This gear turns the lock bolt of a robot wrist and travels with it. It sits on the bolt's knurled seat, 8.1 mm across, against a shoulder that is the datum. Its mate is a brass pinion with 12 teeth, module 1.5, 20° pressure angle and +0.3 profile shift, 27.75 mm from the bolt's axis and long enough for the whole travel. The bolt turns at 28 rpm with up to 0.9 N m and moves 9 mm backward to unlock; there the gear's rear face must stop it against a steel washer that lies 17.4 mm behind the shoulder's locked position. The slot round the gear is 41 mm wide. It runs dry, indoors, and five are made a year.

The centre distance settles the tooth count: 2 × 27.75 / 1.5 − 12 = 25. A shift of −0.3 balances the pinion's and gives a tip diameter of 39.6 mm, which leaves 0.7 mm on each side of the slot. The stop settles the width: 17.4 − 9 = 8.4 mm.

Acetal runs dry against brass and slides along it as the bolt travels. The tooth force is 0.9 / 0.01875 = 48 N. By Lewis, 48 / (8.4 × 1.5 × 0.3) gives 13 MPa at the root, against about 65 MPa for the material. A plain solid disc is enough, with no web or hub.

The blank is turned and reamed to 8 mm, then hobbed on that bore so that the teeth run true to it. The knurl bites 0.05 mm into the bore all round. A 0.4 mm chamfer at the shoulder end starts the press. The teeth are thinned by 0.12 mm for backlash.

CAD program (FreeCAD, mm):

```python
"""Lock wheel. z = 0 is its rear face, which meets the washer; the top, with the bore's chamfer, sits against the bolt's shoulder."""

import FreeCAD as App
import Part
from FreeCAD import Vector
from math import acos, cos, degrees, pi, radians, sin, tan

LEAD_IN = 0.4
SPLIT_X = -125
WALL_X = -103
MODULE = 1.5
WHEEL_TEETH = 25
SHIFT = 0.3
BACKLASH = 0.12
PRESSURE_ANGLE = 20
BOLT_TRAVEL = 9
WASHER_SEAT_L = 1
WASHER_T = 1.6
COLLAR_L = 2.4
WHEEL_BORE = 8
WHEEL_X = WALL_X - WASHER_T - COLLAR_L
WHEEL_W = WHEEL_X - SPLIT_X - BOLT_TRAVEL - WASHER_T + WASHER_SEAT_L


def polar(radius, angle, z=0):
    return Vector(radius * cos(radians(angle)), radius * sin(radians(angle)), z)


def bore(d, depth):
    """Cutter for a flat-bottomed hole below its place."""
    return Part.makeCylinder(d / 2, depth, Vector(0, 0, -depth))


def led_bore(d, depth, lead=LEAD_IN):
    """The same with a chamfer at its mouth."""
    mouth = Part.makeCone(d / 2, d / 2 + lead, lead, Vector(0, 0, -lead))
    return bore(d, depth).fuse(mouth).removeSplitter()


def gear_outline(teeth, shift):
    """Involute teeth with rounded roots; the first stands on the x axis."""
    pitch_r, angle = MODULE * teeth / 2, radians(PRESSURE_ANGLE)
    base_r, tip_r, root_r = pitch_r * cos(angle), pitch_r + MODULE * (1 + shift), pitch_r - MODULE * (1.25 - shift)
    half = (pi / 2 + 2 * shift * tan(angle) - BACKLASH / MODULE) / teeth + tan(angle) - angle
    foot_r = root_r + 0.4 * MODULE
    radii = [foot_r + (tip_r - foot_r) * k / 5 for k in range(6)]
    turns = [degrees(half - tan(a) + a) for a in (acos(min(base_r / r, 1)) for r in radii)]
    radii, turns = [root_r + 0.12 * MODULE, *radii], [turns[0] + degrees(0.13 * MODULE / root_r), *turns]

    def flank(at, side):
        curve = Part.BSplineCurve()
        curve.interpolate([polar(r, at + side * t) for r, t in zip(radii, turns)])
        return curve.toShape()

    edges = []
    for k in range(teeth):
        at, step = k * 360 / teeth, 360 / teeth
        tip = Part.Arc(polar(tip_r, at - turns[-1]), polar(tip_r, at), polar(tip_r, at + turns[-1]))
        root = Part.Arc(polar(radii[0], at + turns[0]), polar(root_r, at + step / 2), polar(radii[0], at + step - turns[0]))
        edges += [flank(at, -1), tip.toShape(), flank(at, 1), root.toShape()]
    return Part.Face(Part.Wire(edges))


wheel = gear_outline(WHEEL_TEETH, -SHIFT).extrude(Vector(0, 0, WHEEL_W))
wheel = wheel.cut(led_bore(WHEEL_BORE, WHEEL_W).translated(Vector(0, 0, WHEEL_W)))

result = wheel
Part.show(result)
```
